Design the small gear on the end of a 0.37 kW motor shaft.

- Datum: the gear's front face, where a DIN 471 circlip holds it.
- Shaft: seat 11.02 mm, with a shoulder 14 mm behind the datum. Key 4 x 4 x 10, its middle 7 mm behind the datum, standing 1.5 mm proud.
- Mating wheel: 63 teeth, module 1, 20° pressure angle, 15° right-hand helix, shift -0.3, teeth thinned 0.08 mm. It lies 1 to 13 mm behind the datum, its axis 44 mm below.
- The mating wheel must turn at 482 rpm when the motor turns at 1,380.
- Torque 2.6 N m, about double at starts.
- Backlash 0.1 to 0.2 mm; oil splash.
- The pinion slides into mesh endways during assembly.
- 5,000 a year.

482 rpm from 1,380 against 63 teeth means 22 teeth, and these also fill the 44 mm centre distance. The helix is left-hand to suit the wheel.

The thin place is between keyway and tooth root. With a shift of +0.3 the root radius is 10.4 mm and the keyway's corners reach 7.6, which leaves 2.9 mm. With 18 teeth there would be 0.8.

Circlip and shoulder fix the length at 14 mm. The teeth run over all of it and overlap the wheel by 1 mm at each end, so no separate hub is needed. The key flank sees 2.6 N m / 5.5 mm = 470 N on 6 x 1.5 mm, about 50 MPa and twice that at a start.

It is turned from 27 mm bar in 16MnCr5, broached, hobbed, shaved and case-hardened. Grinding then brings the bore to 11.00 mm, a light press on the shaft.

CAD program (CadQuery, mm):

```python
"""Motor pinion."""

import math
import cadquery as cq

KEYS = {4: (2.5, 1.8), 5: (3, 2.3), 6: (3.5, 2.8)}  # DIN 6885: depth in shaft and in hub
KEY_PLAY = 0.06  # hub keyways D10
HELIX, PRESSURE, BACKLASH = 15, 20, 0.08  # each gear's teeth are thinned by the backlash
module, teeth, shift, hand, width = 1, 22, 0.3, -1, 14
bore, key = 11, 4


def tan(degrees):
    return math.tan(math.radians(degrees))


def polar(radius, degrees):
    return radius * math.cos(math.radians(degrees)), radius * math.sin(math.radians(degrees))


pitch = module * teeth / 2 / math.cos(math.radians(HELIX))
tip = pitch + module * (1 + shift)
twist = math.degrees(hand * width * tan(HELIX) / pitch)


def toothed():
    """Helical involute teeth from z = 0, where one of them points along x."""
    step = 360 / teeth
    root, transverse = tip - 2.25 * module, math.atan(tan(PRESSURE) / math.cos(math.radians(HELIX)))
    base = pitch * math.cos(transverse)
    at_base = (math.pi / 2 + 2 * shift * tan(PRESSURE)) / teeth - BACKLASH / 2 / pitch + math.tan(transverse) - transverse

    def half_tooth(radius):
        roll = math.acos(min(base / radius, 1))
        return math.degrees(at_base - math.tan(roll) + roll + (0.2 * module / root if radius == root else 0))

    radii = [root, *[root + share * (tip - root) for share in (0.12, 0.3, 0.5, 0.75)], tip]
    section = cq.Workplane("XY").moveTo(*polar(root, -half_tooth(root)))
    for middle in (i * step for i in range(teeth)):
        rising = [polar(r, middle - half_tooth(r)) for r in radii]
        falling = [polar(r, middle + half_tooth(r)) for r in reversed(radii)]
        section = (
            section.spline(rising[1:], includeCurrent=True)
            .threePointArc(polar(tip, middle), falling[0])
            .spline(falling[1:], includeCurrent=True)
            .threePointArc(polar(root, middle + step / 2), polar(root, middle + step - half_tooth(root)))
        )
    return section.close().twistExtrude(width, twist)


shaft = cq.Workplane("XY").circle(bore / 2).extrude(2 * width, both=True)
keyway = cq.Workplane("XY").box(
    bore / 2 + KEYS[key][1], key + KEY_PLAY, 4 * width, centered=(False, True, True)
)

result = toothed().cut(shaft).cut(keyway)
```
